The body of a gripper's double-acting air cylinder, bore 32 and 0.6 MPa, is needed 1,500 times a year; depths run from its front face, and the rear face is at 48. Everything enters from the front: a 4.5 thick rear cover, 31.56 across, which ends at 46.5 and is pushed rearward with up to 530 N, a piston working between 13 and 42 whose seal stands 32.5 when free, and a rod cover for a 34 seat from 4.2 to 9, kept in by a DIN 472 34 x 1.5 circlip. M6 screws on a 34 square reach 15 into the front and 10 into the rear, two 8 mm dowels round the front screws on one side enter by 3, R1/8 fittings stand at 10.5 and 40.5 on a face 27 from the axis, and round 4 mm switches lie along all four sides.

An extruded outline suits this body, because switch grooves, port strip and screw lobes all run its full length. It is 6063-T6, sawn to 48, then bored, tapped and hard anodised, with the bore polished for the seal.

Eight 4.2 grooves with 3.3 mouths hold the switches. They leave 2.8 of wall to the bore and 1.8 to the rod cover's seat, where 0.6 × 34 / (2 × 1.8) gives 5.7 MPa.

At the rear a 1.5 lip round a 30 opening carries the cover. Its 530 N shears the lip at about 4 MPa.

The front air duct opens into a throat of 32.8. The piston seal, 32.5 when free, passes the duct's edge untouched, and a 15° ramp then squeezes it into the bore. The circlip groove has a ramp on its inner side, so the rod cover's gasket rides out instead of being cut.

Each port thread is 5.6 long with a wider run-out to 9 deep, which leaves 1.0 of metal over the rod cover's seat.

The part in FreeCAD (millimetres):

```python
"""Barrel."""

import math

import FreeCAD as App
import Part
from FreeCAD import Vector

M6 = (6, 1)
PORT = (9.73, 0.907)  # Rc1/8 of ISO 7-1, tapped parallel as Rp1/8, which takes the same R1/8 fitting with sealant
MOUTH = 0.6  # countersink at a tapped hole, a side
LEAD = 0.3  # lead-in at seats, pins and spigots
RAMP_H, RAMP_L = 0.5, 1  # lead-in that a seal passes
BARREL_L, BARREL_W, BARREL_CORE = 48, 45, 41
LOBE_ROOT, LOBE_FLAT, PROFILE_R = 12.8, 15, 0.4
STRIP_W, STRIP_H = 14, 4.5
SWITCH_D, SWITCH_MOUTH, SWITCH_PITCH, SWITCH_OUT = 4.2, 3.3, 20, 18.4  # grooves for round 4 mm cylinder switches
BOLT_SQUARE = 34  # the hole square of an ISO 15524 cylinder of bore 32, tapped M6
REAR_TAP, FRONT_TAP, UNDER_TAP = 10, 17, 3  # thread depths, and the drilled hole beyond them
BORE = 32
LIP_D, LIP_L, LIP_CHAMFER = 30, 1.5, 0.5
REAR_SEAT_D = 31.5
REAR_COVER_L = 4.5
COVER_SEAT_D, COVER_SEAT_L = 34, 9
CLIP_AT, CLIP_GROOVE_D, CLIP_GROOVE_W = 2.6, 35.7, 1.6  # edge margin and groove for DIN 472 34 x 1.5
CLIP_RAMP = 1.4  # 20 degrees, on which the tube gasket rides out of the circlip groove
THROAT_D, THROAT_END, THROAT_RAMP = 32.8, 12.5, 1.5  # the piston seal passes the front duct untouched, and is squeezed behind it at 15 degrees
PORT_REAR, PORT_PITCH = 7.5, 30
PORT_THREAD = 5.6
DUCT_D = 2.5
PORT_RELIEF_D, PORT_DEPTH = 10, 9  # the thread's free run-out, which takes the longest R1/8 fitting, 7.4 deep
DOWEL_D = 8
DOWEL_IN = 3
PORT_FACE = BARREL_W / 2 + STRIP_H
PORTS_AT = (BARREL_L - PORT_REAR - PORT_PITCH, BARREL_L - PORT_REAR)
REAR_COVER_AT = BARREL_L - LIP_L - REAR_COVER_L
COVER_AT = CLIP_AT + CLIP_GROOVE_W
BOLT_HOLES = [(a * BOLT_SQUARE / 2, b * BOLT_SQUARE / 2) for a, b in ((1, 1), (-1, 1), (-1, -1), (1, -1))]
DOWEL_HOLES = [(x, y) for x, y in BOLT_HOLES if x > 0]
X, Y, Z = Vector(1, 0, 0), Vector(0, 1, 0), Vector(0, 0, 1)


def half_section(points):
    """A face of (radius, height) points, to be revolved about Z."""
    corners = [Vector(r, 0, z) for r, z in points]
    return Part.Face(Part.makePolygon(corners + corners[:1]))


def core_d(thread):
    """The stock drill for a thread's core."""
    return round(10 * (thread[0] - thread[1])) / 10


def countersunk(radius, mouth, depth, at, direction):
    """The cutters of a countersunk hole from a point into the part."""
    return [Part.makeCylinder(radius, depth, at, direction),
            Part.makeCone(radius + mouth, radius, mouth, at, direction)]


def tapped(thread, depth, at, direction, mouth=MOUTH):
    """The cutters of a countersunk blind thread, with its tap-drill hole beyond."""
    drill = Part.makeCylinder(core_d(thread) / 2, depth + UNDER_TAP, at, direction)
    return countersunk(thread[0] / 2, mouth, depth, at, direction) + [drill]


def barrel_profile():
    """The extruded outline: four lobes, the port strip and eight switch grooves."""
    half, core = BARREL_W / 2, BARREL_CORE / 2
    length = Vector(0, 0, BARREL_L)

    bolt = BOLT_SQUARE / 2
    mid = bolt + (half - bolt) * math.sqrt(0.5)
    outline = [Vector(x, y, 0) for x, y in (
        (bolt, half), (LOBE_FLAT, half), (LOBE_ROOT, core), (LOBE_ROOT, LOBE_ROOT),
        (core, LOBE_ROOT), (half, LOBE_FLAT), (half, bolt))]
    corner = Part.Arc(outline[-1], Vector(mid, mid, 0), outline[0]).toShape()
    lobe = Part.Face(Part.Wire(Part.makePolygon(outline).Edges + [corner])).extrude(length)

    grooves = []
    m = SWITCH_MOUTH / 2
    neck = SWITCH_OUT + math.sqrt((SWITCH_D / 2) ** 2 - m ** 2)
    for y in (SWITCH_PITCH / 2, -SWITCH_PITCH / 2):
        mouth = [Vector(neck, y - m, 0), Vector(SWITCH_OUT + SWITCH_D, y - m, 0),
                 Vector(SWITCH_OUT + SWITCH_D, y + m, 0), Vector(neck, y + m, 0)]
        seat = Part.Arc(mouth[-1], Vector(SWITCH_OUT - SWITCH_D / 2, y, 0), mouth[0]).toShape()
        grooves.append(Part.Face(Part.Wire(Part.makePolygon(mouth).Edges + [seat])).extrude(length))

    turns = (0, 90, 180, 270)
    body = Part.makeBox(BARREL_CORE, BARREL_CORE, BARREL_L, Vector(-core, -core, 0))
    strip = Part.makeBox(STRIP_W, PORT_FACE, BARREL_L, Vector(-STRIP_W / 2, 0, 0))
    body = body.multiFuse([strip] + [lobe.rotated(Vector(), Z, a) for a in turns]).removeSplitter()
    body = body.cut([g.rotated(Vector(), Z, a) for a in turns for g in grooves]).removeSplitter()
    edges = [e for e in body.Edges
             if e.BoundBox.ZLength > BARREL_L / 2
             and min(abs(e.CenterOfMass.x), abs(e.CenterOfMass.y)) < BOLT_SQUARE / 2 - PROFILE_R]
    return body.makeFillet(PROFILE_R, edges)


barrel = barrel_profile()

seat, throat, bore, rear, lip = COVER_SEAT_D / 2, THROAT_D / 2, BORE / 2, REAR_SEAT_D / 2, LIP_D / 2
clip = CLIP_GROOVE_D / 2
inside = [(0, 0), (seat + RAMP_H, 0), (seat, RAMP_L), (seat, CLIP_AT), (clip, CLIP_AT), (clip, COVER_AT),
          (seat + RAMP_H, COVER_AT), (seat, COVER_AT + CLIP_RAMP), (seat, COVER_SEAT_L),
          (throat, COVER_SEAT_L), (throat, THROAT_END), (bore, THROAT_END + THROAT_RAMP), (bore, REAR_COVER_AT),
          (rear, REAR_COVER_AT + 2 * LEAD), (rear, BARREL_L - LIP_L), (lip, BARREL_L - LIP_L),
          (lip, BARREL_L - LIP_CHAMFER), (lip + LIP_CHAMFER, BARREL_L), (0, BARREL_L)]
barrel = barrel.cut(half_section(inside).revolve(Vector(), Z, 360))

holes = []
for x, y in BOLT_HOLES:
    holes += tapped(M6, FRONT_TAP, Vector(x, y, 0), Z)
    holes += tapped(M6, REAR_TAP, Vector(x, y, BARREL_L), -Z)
for x, y in DOWEL_HOLES:
    holes += countersunk(DOWEL_D / 2, LEAD, DOWEL_IN, Vector(x, y, 0), Z)
for at in PORTS_AT:
    face = Vector(0, PORT_FACE, at)
    holes += countersunk(PORT[0] / 2, LEAD, PORT_THREAD, face, -Y)
    holes.append(Part.makeCylinder(DUCT_D / 2, PORT_FACE, face, -Y))
    holes.append(Part.makeCylinder(PORT_RELIEF_D / 2, PORT_DEPTH - PORT_THREAD, face - Y * PORT_DEPTH, Y))
barrel = barrel.cut(holes).removeSplitter()

result = barrel
Part.show(result)
```
